A hand-led pantograph pitches by up to 25 degrees about a level axis, and this stand carries that axis 41 mm above a machined pad on the instrument's base. The pad measures 34 mm along the axis by 58 mm across it and has two M5 threads, 21 mm to either side of its middle; the axis runs in two flanged ball bearings, 8 x 19 x 6 mm with flanges of 22 x 1.5 mm, whose outer faces must be 30 mm apart and centred over the pad. With 30 N on the hand control against its stop, the pantograph pushes up or down with 210 N at a point 96 mm beside the pad's middle, which puts 210 x 108 / 24 = 945 N on the nearer bearing. It works indoors at 18 to 28 °C, and 100 are made a year.

What matters here is an axis parallel to the sole and at the right height. I mill the stand from 6061 lying on one side, so that sole and bearing seat are cut in one set-up, and anodise it.

One bore of 18.99 mm runs right through and holds both bearings by a light press, so they are in line. Their flanges locate them on the end faces. The body is therefore 27 mm long, which with two flanges of 1.5 mm gives the 30 mm.

The upright is 25 mm wide and leaves 3 mm beside the bore. Over the 4.5 mm of a bearing that sits inside the bore, that is 945 / (2 x 3 x 4.5) = 35 MPa.

The overhanging load tips the stand about the edge of its sole: 210 x 109.5 / 13.5 = 1700 N, shared by two M5 screws through a foot 8 mm thick. The foot is 54 mm across, and the 4.2 mm radius at the upright's root ends just short of the screw heads.

The model, in OpenSCAD:

```openscad
// Pedestal.

$fn = 96;

CLEAR_5 = 5.5;  // clearance hole
BEARING_OUTSIDE = 19;
BEARING_FLANGE_T = 1.5;
SEAT_PRESS = 0.01;
PAD_Z = 9;
KING = [30, 82, 50];  // the pantograph's fixed point, where pitch and swing axes cross
PEDESTAL_LENGTH = 30;
PEDESTAL_HALF = 12.5;
PEDESTAL_SOLE_HALF = 27;
PEDESTAL_SCREW_HALF = 21;
PEDESTAL_FOOT = 8;
FOOT_FILLET = 4.2;
TOP_FILLET = 4;

half = PEDESTAL_LENGTH / 2 - BEARING_FLANGE_T;
axis = KING.z - PAD_Z;
eps = 0.1;

// Points on an arc about a centre, from one angle to another.
function arc(centre, r, from, to, steps = $fn / 4) =
    [for (i = [0 : steps])
        let (a = from + (to - from) * i / steps)
        centre + r * [cos(a), sin(a)]];

// A whole outline from its right half.
function symmetric(points) =
    concat(points, [for (i = [len(points) - 1 : -1 : 0]) [-points[i].x, points[i].y]]);

module outline() {
    polygon(symmetric(concat(
        [[PEDESTAL_SOLE_HALF, 0], [PEDESTAL_SOLE_HALF, PEDESTAL_FOOT]],
        arc([PEDESTAL_HALF + FOOT_FILLET, PEDESTAL_FOOT + FOOT_FILLET], FOOT_FILLET, 270, 180),
        arc([PEDESTAL_HALF - TOP_FILLET, axis + PEDESTAL_HALF - TOP_FILLET], TOP_FILLET, 0, 90)
    )));
}

// One bore for a pair of bearings, whose flanges locate it both ways.
module bearing_seat() {
    translate([0, 0, axis])
        rotate([0, 90, 0])
            cylinder(d = BEARING_OUTSIDE - SEAT_PRESS, h = 2 * half + 2 * eps, center = true);
}

module pedestal() {
    difference() {
        rotate([90, 0, 90])
            linear_extrude(2 * half, center = true)
                outline();
        bearing_seat();
        for (side = [-1, 1])
            translate([0, side * PEDESTAL_SCREW_HALF, -eps])
                cylinder(d = CLEAR_5, h = PEDESTAL_FOOT + 2 * eps);
    }
}

pedestal();
```
